Two AA cells power a toy at up to 0.25 A. One piece, used twice, must serve as the end contact for a plus pole and for a minus pole. Datum: the corner between the bay's end wall and its roof, on the cell's centre plane.

- The cell's axis lies 7.4 mm below the roof.
- The roof is 1.7 mm thick, with a slot 3.4 mm wide that reaches 1 mm from the end wall. The end wall is also 1.7 mm thick, and there is free space above and beyond it.
- At the plus pole, two ribs 6 mm apart stand about 1 mm off the wall. The cell's pip is 1.2 mm high.
- At the minus pole a 5.2 mm coil spring is soldered on; it presses with about 7 N.
- A stranded lead is soldered on outside the bay.
- 200,000 a year.

Soldering, a fold and a high count lead to a stamped strip of DC01 steel, 0.38 mm thick and nickel plated.

The leg is 5.4 mm wide, so it fits between the ribs and still backs the 5.2 mm spring. It hangs 13 mm below the roof, well past the cell's axis. At the plus pole the ribs stand proud of it by about 0.6 mm. A 1.2 mm pip reaches the plate, and the flat end of a reversed cell does not.

A 3 mm tab passes up through the slot until the leg's shoulders meet the roof. It is then folded over outside at a 0.4 mm radius, which locks the piece without a screw. The tab is 6.5 mm long, so its 1.2 mm eye ends up beyond the end wall, where the lead can be soldered clear of the plastic.

The part in build123d (millimetres):

```python
"""Cell contact.

The origin lies under the roof on the cell's centre plane, on the leg's face toward the cell, 0.38 mm off the end wall.
y points up, and z points into the end wall.
"""

import math
from build123d import *

BAY_WALL = 1.7
CELL_X = 7.3
CONTACT_T, CONTACT_WIDTH, CONTACT_HEIGHT, CONTACT_TAB, BRIDGE_BAR = 0.38, 5.4, 13, 3, 2.5


def at_y(y):
    """A plane at y, facing -y: its corners are (x, z)."""
    return Plane.XZ.offset(-y)


def oblong(u0, u1, v0, v1):
    return [(u0, v0), (u1, v0), (u1, v1), (u0, v1)]


def shrunk(corners, by):
    """An outline with each side moved inward."""
    turn = math.copysign(1, sum(p[0] * q[1] - p[1] * q[0] for p, q in zip(corners, [*corners[1:], corners[0]])))
    points, out = [Vector(p) for p in corners], []
    for before, here, after in zip([points[-1], *points], points, [*points[1:], points[0]]):
        m, n = (Vector(0, 0, turn).cross(side.normalized()) for side in (here - before, after - here))
        out.append(tuple(here + (m + n) * (by / (1 + m.dot(n))))[:2])
    return out


def frustum(plane, foot, top, height):
    """Flat sides from one outline on a plane to another at a height above it."""
    low, high = ([plane.from_local_coords((*p, h)) for p in ring] for ring, h in ((foot, 0), (top, height)))
    sides = [(low[i - 1], low[i], high[i], high[i - 1]) for i in range(len(low))]
    return Solid(Shell([Face(Wire.make_polygon(f)) for f in (low, high, *sides)])).fix()


def prism(plane, corners, height, draft=0.0):
    """An outline drawn out from a plane, narrowing by the draft."""
    return frustum(plane, corners, shrunk(corners, abs(height) * math.tan(math.radians(draft))), height)


def clipped(solid, *limits):
    """What a solid shares with all the others."""
    for limit in limits:
        solid = Compound(solid.intersect(limit).solids())
    return solid


def contact_outline(cells):
    """A leg with a tab for each cell; two legs are joined by a bar under the plus plate's ribs. The shoulders lie at y = 0."""
    xs = [0] if cells == 1 else [CELL_X, -CELL_X]
    half, tab, height = CONTACT_WIDTH / 2, CONTACT_TAB / 2, 6.5 if cells == 1 else 4.5
    legs = [[(x + half, 0), (x + tab, 0), (x + tab, height), (x - tab, height), (x - tab, 0), (x - half, 0)] for x in xs]
    crotch = [(xs[0] - half, BRIDGE_BAR - CONTACT_HEIGHT), (half - xs[0], BRIDGE_BAR - CONTACT_HEIGHT), *legs[1]] if cells == 2 else []
    return [(-xs[0] - half, -CONTACT_HEIGHT), (xs[0] + half, -CONTACT_HEIGHT), *legs[0], *crotch]


CONTACT_EYE, CONTACT_EYE_D, CONTACT_CORNER, CONTACT_BEND_R = (0, 5), 1.2, 0.3, 0.4


def contact_blank(cells):
    with BuildPart() as plate:
        with BuildSketch() as outline:
            Polygon(*contact_outline(cells), align=None)
            fillet(outline.vertices(), CONTACT_CORNER)
            if cells == 1:
                with Locations(CONTACT_EYE):
                    Circle(CONTACT_EYE_D / 2, mode=Mode.SUBTRACT)
        extrude(amount=CONTACT_T)
    return plate.part


cells = 1

blank, start = contact_blank(cells), BAY_WALL - 0.1
end = start + math.pi / 2 * (CONTACT_BEND_R + CONTACT_T / 2)
bend = Axis((0, start, CONTACT_T + CONTACT_BEND_R), (1, 0, 0))
with BuildPart() as plate:
    add(blank.split(at_y(start), Keep.TOP))
    revolve(plate.faces().group_by(Axis.Y)[-1], bend, 90)
    add(clipped(blank, prism(at_y(end), oblong(-20, 20, -1, 1), -10)).translate((0, start - end, 0)).rotate(bend, 90))

result = plate.part
```
